This plate closes the top of a vehicle's welded chassis and receives the removable conveyor deck. One per vehicle, 24 a year.

Take x from the vehicle's middle and y along it. The chassis under the plate is 1120 wide and runs from y = -835 to 1015. Cross plates stand under it at y = -835, -455, 310, 499, 901 and 1010.

The deck stands on two flanges, from x = 376 to 436 on each side. It brings about 1300 kg with its load. Four M12 screws hold it, at x = ±402, y = -790 and 970. Two 12 mm pins at x = 402, y = -750 and 930, locate it.

A steering motor, wiring and fitters' hands must pass through the middle, at least 600 wide.

The deck's flanges lie near the sides, over the cross plates, so the sheet is mostly pressed there rather than bent. I use 4 mm S235, laser cut and brushed, welded in and coated with the chassis.

The middle does no work. I cut an opening 740 × 1775 with 12 mm corners, which saves about 41 kg. It leaves a strip 190 wide on each side, and its edge is 6 mm inboard of the deck's flange, so the flange has full support.

Four millimetres would hold little more than two turns of an M12 thread. The screw holes are therefore 14.8 mm, for weld nuts whose collars centre in them from below. The two pin holes are 12 mm and are cut in the same laser run as the nut holes, so pins and screws keep their places to each other.

Hands pass the opening, so its edges are broken by 0.3 mm.

The part in FreeCAD (millimetres):

```python
"""Top plate."""

import FreeCAD as App
import Part
from FreeCAD import Vector

FOLD = 4
WELD_NUT_HOLE = 14.8
EDGE_BREAK = 0.3  # cut edges that a hand meets are broken so far; blanks too large or heavy for the tumbler are brushed
NEAR = -950  # face of the low end
FAR = 1130  # face of the tall end
BODY_W = 1120
FLAP_DEPTH = 115
FRAME_Y = (NEAR + FLAP_DEPTH, FAR - FLAP_DEPTH)
OPENING_W, OPENING_Y = 740, (-790, 985)  # in the top plate
SILL_BOLT_X = 402
SILL_BOLT_SETBACK = 160
DECK_PIN_D = 12
DECK_PIN_SETBACK = 200
BOTH = (-1, 1)


def panel(u0, u1, v0, v1, r=0):
    """A rectangular sheet, by its edges."""
    sheet = Part.makeBox(u1 - u0, v1 - v0, FOLD, Vector(u0, v0, 0))
    if r:
        corners = [e for e in sheet.Edges if abs(e.Vertexes[0].Z - e.Vertexes[1].Z) > FOLD / 2]
        sheet = sheet.makeFillet(r, corners)
    return sheet


def holes(d, points):
    """Round holes through the sheet."""
    return [Part.makeCylinder(d / 2, FOLD, Vector(x, y, 0)) for x, y in points]


def break_edges(part, t, size):
    """Breaks the free cut edges of the part, a sheet t thick, on both of its faces. Size 0 leaves the blank as it is cut."""
    def across(edge):
        return abs(edge.Length - t) < 0.001

    if size:
        # round holes stay sharp: their rims are closed edges with a single vertex
        part = part.makeChamfer(size, [e for e in part.Edges if not across(e) and len(e.Vertexes) == 2])
    return part


SILL_BOLTS = [(side * SILL_BOLT_X, y) for y in (NEAR + SILL_BOLT_SETBACK, FAR - SILL_BOLT_SETBACK) for side in BOTH]
DECK_PINS = [(SILL_BOLT_X, y) for y in (NEAR + DECK_PIN_SETBACK, FAR - DECK_PIN_SETBACK)]
edge = EDGE_BREAK

plate = panel(-BODY_W / 2, BODY_W / 2, *FRAME_Y)
plate = plate.cut(panel(-OPENING_W / 2, OPENING_W / 2, *OPENING_Y, 12))
plate = plate.cut(holes(WELD_NUT_HOLE, SILL_BOLTS) + holes(DECK_PIN_D, DECK_PINS))
plate = break_edges(plate, FOLD, edge)

result = plate
Part.show(result)
```
